The foot of a leg exoskeleton swings on a pin at the ankle, 15 degrees with every step. This part is the bearing between the pin and the aluminium stirrup that carries the foot.

- Pin: stainless, 15.92 mm across.
- Stirrup: 16 mm thick, with a 20 mm eye that has a 0.5 mm lead at one mouth. The bearing must stay fast in it.
- The stirrup swings between two aluminium cheeks 16.4 mm apart, and must not rub on them.
- Load: with 1,275 N on the ball of the foot, 170 mm ahead, a stop 30 mm ahead of the pin takes 7.2 kN, and the pin the difference, about 6 kN. The middle of the sole lies 75 mm inboard of the stirrup's middle, so the same load also tips the joint sideways.
- Indoor use, no regular oiling. Two a suit, 100 a year.

Slow swinging under a high load, with little care, suits a plain bush in phosphor bronze. It is turned in one setting. Over the pin's 16 mm and a length of 16.2, enough to keep the stirrup off the cheeks, 6 kN makes 23 MPa on average, which alone would be modest for this bronze.

That length is too short for the sideways moment, though. 1,275 N at 75 mm is 96 Nm; if the bush takes it alone, that adds 6 x 96,000 / (16 x 16.2²) = 137 MPa at its ends, 160 MPa in all, and they would wear until the stirrup rubs. So the bush is 30 mm long. That does not fit between cheeks 16.4 mm apart, so the designers of its neighbours are asked to suit it: the stirrup's eye needs a boss 29.8 mm long, the cheeks a gap of 30.2, and the pin 13.8 mm more length. All of this has to go inward, as the shank's upper rail slides over the outside of the joint. With its boss on one side only, the stirrup comes in a left and a right hand. The pin's head then stands 45 mm from the middle of the sole instead of 59, close to the wearer's ankle bone, so the room there must be tried with a broad foot in its shoe before any of these parts is made.

The bush's middle now lies 6.9 mm inboard of the stirrup's, where the stop stays. With the load on the ball of the foot, the bush takes 1,275 N x 68.1 mm + 7.2 kN x 6.9 mm = 137 Nm, and its ends see 6 x 137,000 / (16 x 30²) + 6,000 / (16 x 30) = 70 MPa, but the joint then rests on its stop. It swings only while the weight passes near the pin and the stop is free: 87 Nm and 1,275 N make 39 MPa at the ends. Greased plain bronze takes about 40 MPa in slow swinging and 120 at rest, so the bore is greased at assembly. With no regular oiling that grease has to last, and 39 MPa leaves hardly any margin, so the ends may still wear: a joint must first be swung under this load on its first grease, for as many steps as a suit is to walk.

The outside is 20.06 mm, a press of 0.06 in the eye. One end tapers to 19.4 over 0.5 mm, so that it enters straight. The bore is 16.00. Even if the whole press closed it, 0.02 mm of play would remain on the pin.

The length is 0.2 mm more than that of the stirrup's boss. Pressed in centrally, the bush stands 0.1 mm proud on each side, and 0.1 mm is left to each cheek. As long as the joint stays square, bronze then meets the cheeks before the stirrup can.

The model, in build123d:

```python
"""Ankle bush."""

from math import acos, sin, tan
from build123d import *

ANKLE_PIN = 16
ANKLE_EYE = 20
BOSS_Z = (164, 193.8)  # the stirrup's eye with its boss, long enough for the sideways moment
BUSH_HALF = (BOSS_Z[1] - BOSS_Z[0]) / 2 + 0.1
ANKLE_BUSH = [(ANKLE_EYE / 2 + r, z) for r, z in ((-0.3, BUSH_HALF), (0.03, BUSH_HALF - 0.5), (0.03, -BUSH_HALF))]


def path(points, closed=False):
    """Straights through corners (x, y) or (x, y, radius)."""
    at, edges, ends = [Vector(*p[:2]) for p in points], [], []
    for i, p in enumerate(points):
        if len(p) < 3 or not p[2]:
            ends.append((at[i], None, at[i]))
            continue
        a, b = (at[i - 1] - at[i]).normalized(), (at[(i + 1) % len(at)] - at[i]).normalized()
        half = acos(a.dot(b)) / 2
        ends.append((at[i] + a * (p[2] / tan(half)), at[i] + (a + b).normalized() * (p[2] / sin(half) - p[2]), at[i] + b * (p[2] / tan(half))))
    for i, (start, middle, end) in enumerate(ends):
        if middle is not None:
            edges.append(Edge.make_three_point_arc(start, middle, end))
        following = ends[(i + 1) % len(ends)][0]
        if (closed or i < len(ends) - 1) and (following - end).length > 1e-6:
            edges.append(Edge.make_line(end, following))
    return Wire(edges)


def outline(*points):
    face = Face(path(points, closed=True))
    return Sketch([face if face.normal_at().Z > 0 else -face])


def spun(profile, on=Plane.XY):
    return on * Solid.revolve(Plane.XZ * outline(*profile).face(), 360, Axis.Z)


def turned(profile, mode=Mode.ADD, on=Plane.XY):
    """Revolves a profile of (radius, z)."""
    add(spun(profile, on), mode=mode)


with BuildPart() as bush:
    turned([(ANKLE_PIN / 2, BUSH_HALF), *ANKLE_BUSH, (ANKLE_PIN / 2, -BUSH_HALF)])

result = bush.part
```
